At each end of the long axis something must stop a runaway carriage and hold its end switch. It stands on the flat front of a steel tube. Datum: the point on that face directly under the buffer's seat.

The rubber buffer has an M6 stud 12 mm long, and its axis is 42 mm off the face. Allow 10 kN along it. The switch is M8 x 1, 50 mm long, and looks outward at the carriage's underside, 64.5 mm off the face, with a gap of 1 mm. It stands 88 mm behind the buffer's seat, over a 10.5 mm hole in the tube that takes its lead.

The carriage's ball nut passes 11 mm below the datum line and its rail blocks 12 mm above it, so nothing may be wider than that. Wet grit is kept out by bellows. 80 a year.

Only 23 mm is free between ball nut and rail blocks, so the block is a narrow, long one: 16 mm thick, 105 long and 55 high. That leaves 3 mm to the nut and 4 mm to the blocks. It is cut from S235 bar and welded to the tube, which needs no screws in a wall that has to stay stiff.

The length lies along the blow. 10 kN at 42 mm gives 420 N m at the weld, and with the switch hole taken out the section sees about 16 MPa.

The buffer screws into a blind M6 thread, 13 deep, in the end face. The switch stands in a hole square to the tube's face at 88 mm, with M8 x 1 in the top 12 mm only and 9 mm clearance below, so the lead drops straight into the tube. The thread sets the 1 mm gap, and the 9.5 mm above the block leaves room for a lock nut.

The part in build123d (millimetres):

```python
"""X stop block."""

from types import SimpleNamespace
from build123d import *

BRACKET_T = 30
STOP_T, STOP_H, STOP_BUFFER, BUFFER_H = 16, 55, 42, 15
OVERTRAVEL = 12  # from the end of the cutting area to the buffer: the way to stop from full speed
SENSOR_THREAD = 12
X_BELLOWS = SimpleNamespace(w=(-242, 103), v=(-192, 210), fold=36, folds=63, rod=167)
FRAME_T = 5
X = SimpleNamespace(name="X", base="frame", body="arm", frame=Plane((-2140, 2380, 1250), x_dir=(1, 0, 0), z_dir=(0, -1, 0)), length=4280, width=200,
                    at=2885, travel=(-2575 - OVERTRAVEL, 1085 + OVERTRAVEL), collar=268, back=44, block_u=80, low=-210, high=236, rail=4220, bellows=X_BELLOWS, slot=-70, stop=105)
PITCH = {2: 0.4, 3: 0.5, 4: 0.7, 5: 0.8, 6: 1, 8: 1.25, 10: 1.5, 12: 1.75, 16: 2, 20: 2.5}
CLEAR = {3: 3.4, 4: 4.5, 5: 5.5, 6: 6.6, 8: 9, 12: 13.5, 16: 18, 20: 22}
UP, DOWN, RIGHT, LEFT, BACK, FRONT = (Vector(v) for v in ((0, 0, 1), (0, 0, -1), (1, 0, 0), (-1, 0, 0), (0, 1, 0), (0, -1, 0)))
LOW, HIGH = (Align.CENTER, Align.CENTER, Align.MIN), (Align.CENTER, Align.CENTER, Align.MAX)


def at(point, normal=UP, x_dir=None):
    return Location(Plane(point, x_dir=x_dir, z_dir=normal))


def drill(points, normal, d, depth):
    with Locations(*[at(p, normal) for p in points]):
        Cylinder(d / 2, depth, align=HIGH, mode=Mode.SUBTRACT)


def tap(points, normal, m, depth, pitch=None):
    """A blind thread, with its core hole three pitches deeper."""
    pitch = pitch or PITCH[m]
    drill(points, normal, m, depth)
    drill(points, normal, round(m - pitch, 1), depth + 3 * pitch)


def stop_faces(a):
    """Where each stop block's inner face stands, and which way the carriage lies from it."""
    return [(a.at + end - way * (BRACKET_T / 2 + BUFFER_H), way) for end, way in zip(a.travel, (1, -1))]


def sensor_ways(a):
    """The saddle's edge comes over an end switch 1 mm past the cutting area."""
    return [a.at + end - way * (a.collar / 2 - FRAME_T - OVERTRAVEL + 1) for end, way in zip(a.travel, (1, -1))]


a = X

# origin on the tube, under the buffer; the end switch looks up at the saddle, and its lead goes down into the tube
switch = stop_faces(a)[0][0] - sensor_ways(a)[0]
with BuildPart() as block:
    with Locations((a.stop / 2, 0)):
        Box(a.stop, STOP_T, STOP_H, align=LOW)
    tap([(0, 0, STOP_BUFFER)], LEFT, 6, 13)
    drill([(switch, 0, 0)], DOWN, CLEAR[8], STOP_H - SENSOR_THREAD)
    drill([(switch, 0, STOP_H)], UP, 8, SENSOR_THREAD)  # M8 x 1

result = block.part
```
